Design the wheel body for a toy robot car; its outer face is what the customer sees. Datum: the tyre's middle plane, z outward.

- Drive: a 12 mm hexagon whose flat end is at z = -1.5. An M4 × 8 pan-head screw, head 8 × 3.1 mm, must enter it by 4 to 5 mm, tightened to 0.3 N m.
- Tyre: rubber, 27 mm wide, held without glue. Its beads are moulded with a 47 mm bore, 2.5 mm thick, outer faces at z = ±12.05. Outside them it has room for lips up to 51.2 mm across.
- A foam ring, 17 mm wide with a 46.8 mm bore, lies between the beads.
- A screw head turns with the wheel behind z = -13.7, so stay in front of that.

Loads are 10 N of car, 0.5 N m when blocked, and knocks against furniture. Make it light. We need 100,000 a year.

Spokes, hexagon socket and bead seats in one light piece mean a moulding. ABS is tough enough for knocks and takes a lacquer.

The tyre holds by stretch and squeeze. The seats are 48.4 mm across, 3% over the bead's bore, and 2.2 mm wide, which squeezes the bead by 12%. Each lies between a 51.2 mm lip and a 50.4 mm rib. These undercuts need two slides in the mould.

The socket is 12.25 mm across flats and 4.5 mm deep. Its floor is 3.5 mm thick, so the M4 × 8 screw enters by 4.5 mm. At 0.3 N m the head presses with about 375 N, or 10 MPa. Six blind holes of 2.6 mm in the floor avoid a thick lump that would sink.

Ten spokes, 2.4 mm thick, dish 9 mm down to the hub, so the screw head lies well inside the rim. A rib 1.2 mm wide stiffens each from behind.

CAD program (CadQuery, mm):

```python
"""Rim."""

import cadquery as cq
from math import cos, radians, sin, tan

LEAD = 0.3  # lead-in chamfer
DRAFT = 1
SIDEWALL = 2.2
RIM_D, RIM_W, LIP_T, LIP_BORE = 51.2, 26.5, 1.2, 47.4
SEAT_D, WELL_D, BEAD_RIB_D, BEAD_RIB_W = 48.4, 48, 50.4, 1.2
STEP_BORE, BARREL_BORE = 46, 45
SPOKES, SPOKE_T, SPOKE_KINK_R = 10, 2.4, 19.3
SPOKE_ROOT, SPOKE_END = (7, 3), (24, 4.5)  # radius and width
DISH = [(13, 3.2), (5.2, 9)]  # radius and depth under the lip
WINDOW_TIP_R = 0.75
RIB_W, RIB_H = 1.2, (6, 1.5)  # behind the spokes: depth under the recess's floor at the hub, and under the spoke at the barrel
HUB_D, HUB_FLOOR, HUB_HOLE, RECESS_D = 16.2, 3.5, 4.2, 9.4
HUB_CORE_R, HUB_CORE_D, HUB_SKIN = 5, 2.6, 1.2  # six cored holes in the socket's floor
SOCKET_DEPTH, SOCKET_PLAY = 4.5, 0.25  # for the 12 mm wheel hexagon
WHEEL_Z = 25.5
HEX_AF = 12
COUPLING_L = 18
COUPLING_BORE_L = 6  # how far the gearbox's shaft enters the piece with the hexagon
SHAFT_OUT = 12
COUPLING_Z = SHAFT_OUT - COUPLING_BORE_L
SOCKET_FLOOR_Z = COUPLING_Z + COUPLING_L - WHEEL_Z


def lean(height, angle=DRAFT):
    """What a drafted wall moves sideways over its height."""
    return abs(height) * tan(radians(angle))


def section(*corners):
    """A half section to revolve, from corners (radius, z), or (radius, z, fillet)."""
    points = [cq.Vector(corner[0], 0, corner[1]) for corner in corners]
    half = cq.Face.makeFromWires(cq.Wire.makePolygon(points, close=True))
    for r, z, size in (corner for corner in corners if len(corner) == 3):
        place = cq.Vector(r, 0, z)
        nearest = min(half.Vertices(), key=lambda v: (v.Center() - place).Length)
        half = half.fillet2D(size, [nearest])
    return cq.Workplane("XZ").newObject([half.outerWire()]).toPending()


def dish_section():
    """The half section of the spokes: flat by the lip, then dished down to the hub."""
    face, outer = RIM_W / 2, SEAT_D / 2 - 0.3
    curve = [(SPOKE_KINK_R, face), *[(r, face - depth) for r, depth in DISH]]
    under = [(r, z - SPOKE_T) for r, z in curve]
    return (
        cq.Workplane("XZ")
        .moveTo(*curve[0])
        .threePointArc(curve[1], curve[2])
        .lineTo(*under[2])
        .threePointArc(under[1], under[0])
        .lineTo(outer, face - SPOKE_T)
        .lineTo(outer, face)
        .close()
    )


def spoke_window():
    half_pitch = radians(180 / SPOKES)
    c, s = cos(half_pitch), sin(half_pitch)
    root, end = ((r * c + width / 2 * s, width / 2 * c - r * s) for r, width in (SPOKE_ROOT, SPOKE_END))
    dx, dy = end[0] - root[0], end[1] - root[1]
    apex = (root[0] - dx * root[1] / dy, 0)
    far_x, far_y = end[0] + dx * 0.2, end[1] + dy * 0.2
    return (
        cq.Sketch()
        .polygon([apex, (far_x, far_y), (far_x, -far_y), apex])
        .vertices("<X")
        .fillet(WINDOW_TIP_R)
        .reset()
    )


face, lip, seat = RIM_W / 2, RIM_W / 2 - LIP_T, RIM_W / 2 - LIP_T - SIDEWALL
step, mouth, floor = face - SPOKE_T, SOCKET_FLOOR_Z - SOCKET_DEPTH, SOCKET_FLOOR_Z + HUB_FLOOR
dish_z = face - DISH[-1][1]
outside = [(RIM_D / 2, face), (RIM_D / 2, lip), (SEAT_D / 2, lip), (SEAT_D / 2, seat), (BEAD_RIB_D / 2, seat),
           (BEAD_RIB_D / 2, seat - BEAD_RIB_W + LEAD), (WELL_D / 2, seat - BEAD_RIB_W)]
bore = [(LIP_BORE / 2, -face), (STEP_BORE / 2, 2 - face), (BARREL_BORE / 2 + lean(RIM_W - 6), 3 - face), (BARREL_BORE / 2, step - 0.5), (BARREL_BORE / 2, step + 0.5),
        (STEP_BORE / 2 - lean(lip - step), step + 0.5), (STEP_BORE / 2, lip), (LIP_BORE / 2 - lean(LIP_T), lip), (LIP_BORE / 2, face)]

rim = dish_section().revolve(360, (0, 0, 0), (0, 1, 0))
window = (
    cq.Workplane("XY", origin=(0, 0, face))
    .placeSketch(spoke_window())
    .extrude(floor - face - SPOKE_T, taper=DRAFT / 2)
)
for i in range(SPOKES):
    rim = rim.cut(window.rotate((0, 0, 0), (0, 0, 1), (i + 0.5) * 360 / SPOKES))
rim = rim.union(section(*outside, *[(r, -z) for r, z in outside[::-1]], *bore).revolve(360, (0, 0, 0), (0, 1, 0)))

# A rib behind each spoke
hub_r, barrel_r = HUB_D / 2 - 1, BARREL_BORE / 2 + 0.6
inside_spoke = [(barrel_r, step + 1), (SPOKE_KINK_R, step + 1), (DISH[0][0], step + 1 - DISH[0][1]), (hub_r, dish_z - 0.8)]
rib = (
    cq.Workplane("XY", origin=(0, 0, face))
    .center((hub_r + barrel_r) / 2, 0)
    .rect(barrel_r - hub_r + 2, RIB_W)
    .extrude(mouth - face, taper=DRAFT / 2)
    .intersect(
        section(*inside_spoke, (hub_r, floor - RIB_H[0]), (barrel_r, step - RIB_H[1]))
        .revolve(360, (0, 0, 0), (0, 1, 0))
    )
)
for i in range(SPOKES):
    rim = rim.union(rib.rotate((0, 0, 0), (0, 0, 1), i * 360 / SPOKES))

# Hub with the screw's recess and the hexagon socket
hub = section(
    (HUB_HOLE / 2, mouth), (HUB_D / 2 - lean(dish_z - mouth), mouth, LEAD), (HUB_D / 2, dish_z + 0.6), (DISH[-1][0] + 1, dish_z + 0.6), (DISH[-1][0], dish_z),
    (RECESS_D / 2, dish_z, LEAD), (RECESS_D / 2 - LEAD, floor, LEAD), (HUB_HOLE / 2 + lean(HUB_FLOOR), floor), (HUB_HOLE / 2, SOCKET_FLOOR_Z),
).revolve(360, (0, 0, 0), (0, 1, 0))
hex_r = (HEX_AF + SOCKET_PLAY) / 2 / cos(radians(30))
hexagon = [(hex_r * cos(radians(a)), hex_r * sin(radians(a))) for a in range(30, 390, 60)]
socket = (
    cq.Workplane("XY", origin=(0, 0, mouth))
    .polyline(hexagon)
    .close()
    .extrude(SOCKET_DEPTH, taper=DRAFT / 2)
)
rim = rim.union(hub).cut(socket)
rim = rim.edges("%LINE").filter(lambda e: abs(e.Center().z - mouth) < 0.01).chamfer(LEAD)
cores = (
    cq.Workplane("XY", origin=(0, 0, SOCKET_FLOOR_Z))
    .polarArray(HUB_CORE_R, 30, 360, 6)
    .circle(HUB_CORE_D / 2)
    .extrude(HUB_FLOOR - HUB_SKIN, taper=DRAFT)
)
result = rim.cut(cores)
```
